- The last shaft in the drive of a robot's tool flange: a bevel gear turns it, and it turns the flange's gear.
- Distances run along the shaft from the wrist's centre.
- Bevel gear: hub from 6 to 20.7, bore 8 with a flat 1 mm deep as far as 18.5, and an M3 set screw at 11.5.
- A 0.3 shim, then a ball bearing 8 x 19 x 6 from 21 to 27.
- A drawn-cup needle bearing for a 10 mm journal, from 59 to 69. It has no inner ring.
- Flange gear: 93 teeth of module 0.8, from 72 to 84, on an axis 44 mm away.
- In front of the teeth the flange's bearing begins at 86, and a cover closes the room at 88.
- Peak torque 3.3 N m, in grease.
- Yearly need: 600.

The centre distance settles the pinion: (93 + 17) x 0.8 / 2 = 44, so it has 17 teeth. Its root is 11.6 across, so a separate pinion on a 10 mm shaft would have only 0.8 mm of wall. I make shaft and teeth in one piece. The teeth are 14 wide, from 71 to 85, and cover the mating gear by 1 mm at each end.

Needles run straight on the 10 mm journal, which must therefore be hard. I turn and hob 16MnCr5, case-harden it and grind the journals. The shaft steps down to 8 at 27, where the shoulder meets the ball bearing.

From its end at 8 to 19 the shaft has a flat 1 mm deep for the bevel gear and its set screw. Counted as only 7 mm round there, it sees 16 x 3,300 / (π x 7³) = 49 MPa at peak torque. A centre in that end supports it for grinding.

The model, in CadQuery:

```python
"""Pinion shaft. Its toothed end is z = 0, 85 from the wrist's centre, and Z points away from that centre."""

import math
import cadquery as cq

SMALL_PRESS = 0.005


def polar(r, angle):
    return r * math.cos(math.radians(angle)), r * math.sin(math.radians(angle))


def flank(module, teeth, backlash):
    """(radius, half the tooth's angle) from root to tip."""
    r, involute = module * teeth / 2, lambda a: math.tan(a) - a
    base, root, tip = r * math.cos(math.radians(20)), r - 1.25 * module, r + module
    half = lambda at: (math.pi * module - 2 * backlash) / 4 / r + involute(math.radians(20)) - involute(math.acos(min(base / at, 1)))
    return [(at, math.degrees(half(at))) for at in (root + (tip - root) * k / 4 for k in range(5))]


def gear(module, teeth, width, backlash):
    """Involute teeth, 20 degrees, with a tooth on +X."""
    points, step = flank(module, teeth, backlash), 360 / teeth
    (root, wide), (tip, narrow) = points[0], points[-1]
    profile = cq.Workplane("XY", origin=(0, 0, -width)).moveTo(*polar(root, -wide))
    for turn in (k * step for k in range(teeth)):
        profile = (
            profile
            .spline([polar(r, turn - a) for r, a in points[1:]], includeCurrent=True)
            .threePointArc(polar(tip, turn), polar(tip, turn + narrow))
            .spline([polar(r, turn + a) for r, a in points[-2::-1]], includeCurrent=True)
            .lineTo(*polar(root, turn + step - wide))
        )
    return profile.close().extrude(width)


J6_PINION = (0.8, 17, 14, 0.03)  # module, teeth, width, backlash
PINION_WIDTH = J6_PINION[2]
SHAFT_TIP_X = 85
BEVEL_FLAT, BEVEL_FLAT_X = 1, 19  # the shaft's flat for the bevel gear: its depth, and where it ends, from the wrist's centre
SHAFT_BEARING = (8, 19, 6)
SHAFT_BEARING_X = 21
NEEDLE_CUP = (10, 14, 10)
SHAFT_JOURNAL = SHAFT_BEARING[0] + SMALL_PRESS
SHAFT_SHOULDER = SHAFT_BEARING_X + SHAFT_BEARING[2] - SHAFT_TIP_X

shaft = (
    cq.Workplane("XZ")
    .polyline([
        (0, -74.6),
        (2.77 / 2, -77),
        (SHAFT_JOURNAL / 2 - 0.5, -77),
        (SHAFT_JOURNAL / 2, -77 + 0.5),
        (SHAFT_JOURNAL / 2, SHAFT_SHOULDER),
        (NEEDLE_CUP[0] / 2 - 0.3, SHAFT_SHOULDER),
        (NEEDLE_CUP[0] / 2, SHAFT_SHOULDER + 0.3),
        (NEEDLE_CUP[0] / 2, -PINION_WIDTH),
        (0, -PINION_WIDTH),
    ])
    .close()
    .revolve(360, (0, 0), (0, 1))
)

# driving flat
shaft_flat = cq.Workplane("XY").box(2, 12, 14, centered=(False, True, True)).translate(
    (SHAFT_BEARING[0] / 2 - BEVEL_FLAT, 0, BEVEL_FLAT_X - SHAFT_TIP_X - 7)
)

result = gear(*J6_PINION).union(shaft).cut(shaft_flat)
```
